Five thousand times a year, a cover is needed to shut the underside of a 40.6x20 mm steering servo against puddles and hosing. With heights from its outer face and x from the middle, it meets the case at 2 mm, where a 38.6x18 mm recess reaches up to 3.4 and a 0.6 mm seal cord lies in the case's own rebate; a circuit board rests at 3.4 and must not drop, its wires hang down to about 1.3, the motor's end cap comes down to 1.2, and a rubber grommet's flange, 7 mm wide, starts at 3.0 inside the +x end wall. Four M2 screws at (±17.5, ±7.2) clamp the whole servo through it with about 300 N each; their heads, 4.3 mm across and 1.2 mm high, may not stand out, and each has a 2x0.5 mm sealing ring.

The motor leaves only 1.2 mm at its lowest point, so the floor is 0.8 mm thick, with 0.4 mm left for insulation. Plastic would creep under the screw heads, so I mill the cover from 6061-T6 and anodise it.

The rim is 2 mm high, and a lip inside it rises to 3.3. The lip has 0.03 mm of play a side in the case's recess, which locates the cover. It stops 0.1 mm under the board, so it keeps the board in without carrying the clamping force.

Full-height bosses stay in the corners, and the rest is milled out as a tray for the wires. The lip is cut down to 3.0 over a width of 7.4 mm for the grommet's flange.

Each screw hole is stepped: 4.5 mm wide and 1.2 mm deep to sink the head, then 3.1 mm wide and 0.42 mm deep for the ring, which is squeezed 16%. The head bears on the step between them with 300 N on 7 mm², about 43 MPa.

CAD program (FreeCAD, mm):

```python
"""Bottom cover."""

import math

import FreeCAD as App
import Part
from FreeCAD import Vector

case_l, case_w = 40.6, 20.0  # standard servo bay, 41 x 20
base_r = 1.0
base_z = 2.0
edge = 0.3
lead_in = 0.2
wall, register_r, register_h, lip_play, lip_t = 1.0, 0.85, 1.0, 0.03, 0.9
lip_relief = 0.1  # only the outer land seats, so the rebate's depth alone sets the squeeze
lip_h = register_h - lip_relief
screw_x, screw_y, screw_boss_r = 17.5, 7.2, 2.9
case_screws = [(x * screw_x, y * screw_y) for x in (-1, 1) for y in (-1, 1)]
screw_head_h = 1.2
screw_hole_d = 2.2
head_bore_d, screw_ring_bore_d = 4.5, 3.1  # tightened to 0.12 N m, the smallest head, 3.9 across, bears with 68 MPa
screw_ring_h = 0.42
floor_z = 0.8
board_z = 3.4
lower_lip_z = board_z - lip_relief
bay_r = 1.7
flange_w = 7.0
flange_z = 3.0


def edges_at(part, z):
    return [e for e in part.Edges if abs(e.CenterOfMass.z - z) < 1e-4]


def rounded_block(l, w, r, z0, z1):
    """A block centred on the z axis, with its upright edges rounded."""
    block = Part.makeBox(l, w, z1 - z0, Vector(-l / 2, -w / 2, z0))
    return block.makeFillet(r, edges_at(block, (z0 + z1) / 2))


def inset(by, z0, z1):
    """The case's outline at the joints, so far inside its sides."""
    return rounded_block(case_l - 2 * by, case_w - 2 * by, register_r + wall - by, z0, z1)


def on_circle(centre, r, angle):
    return centre + Vector(r * math.cos(angle), r * math.sin(angle), 0)


def tray_outline(z):
    """The room inside a joint's lip, between the four screw bosses, as a cutter of radius bay_r leaves it."""
    # the cutter's centre in the two corners beside a boss, where it touches both the lip and the boss
    reach = screw_boss_r + bay_r
    boss = Vector(screw_x, screw_y, z)
    end_x = case_l / 2 - wall - lip_t - bay_r
    side_y = case_w / 2 - wall - lip_t - bay_r
    end = Vector(end_x, screw_y - math.sqrt(reach**2 - (screw_x - end_x) ** 2), z)
    side = Vector(screw_x - math.sqrt(reach**2 - (screw_y - side_y) ** 2), side_y, z)
    end_a = math.atan2(boss.y - end.y, boss.x - end.x)
    side_a = math.atan2(boss.y - side.y, boss.x - side.x)
    corner = [
        on_circle(end, bay_r, 0),
        on_circle(end, bay_r, end_a / 2),
        on_circle(end, bay_r, end_a),
        on_circle(boss, screw_boss_r, math.radians(225)),
        on_circle(side, bay_r, side_a),
        on_circle(side, bay_r, (side_a + math.pi / 2) / 2),
        on_circle(side, bay_r, math.pi / 2),
    ]

    corners = []
    for sx, sy in ((1, 1), (-1, 1), (-1, -1), (1, -1)):
        points = [Vector(sx * p.x, sy * p.y, p.z) for p in corner]
        corners.append(points if sx == sy else points[::-1])

    edges = []
    for i, points in enumerate(corners):
        for j in (0, 2, 4):
            edges.append(Part.Arc(*points[j:j + 3]).toShape())
        edges.append(Part.LineSegment(points[-1], corners[(i + 1) % 4][0]).toShape())
    return Part.Face(Part.Wire(edges))


def bore(part, places, d, z0, z1):
    for x, y in places:
        part = part.cut(Part.makeCylinder(d / 2, z1 - z0, Vector(x, y, z0)))
    return part


cover = rounded_block(case_l, case_w, base_r, 0, base_z)
cover = cover.makeChamfer(edge, edges_at(cover, 0))
lip = inset(wall + lip_play, base_z, lower_lip_z)
lip = lip.makeChamfer(lead_in, edges_at(lip, lower_lip_z))
cover = cover.fuse(lip).removeSplitter()
cover = cover.cut(tray_outline(floor_z).extrude(Vector(0, 0, lower_lip_z - floor_z)))
notch_w = flange_w + 2 * lead_in
cover = cover.cut(Part.makeBox(6 * wall, notch_w, lip_h, Vector(case_l / 2 - 3 * wall, -notch_w / 2, flange_z)))
cover = bore(cover, case_screws, screw_hole_d, 0, lower_lip_z)
cover = bore(cover, case_screws, head_bore_d, 0, screw_head_h)
cover = bore(cover, case_screws, screw_ring_bore_d, 0, screw_head_h + screw_ring_h)

result = cover
Part.show(result)
```
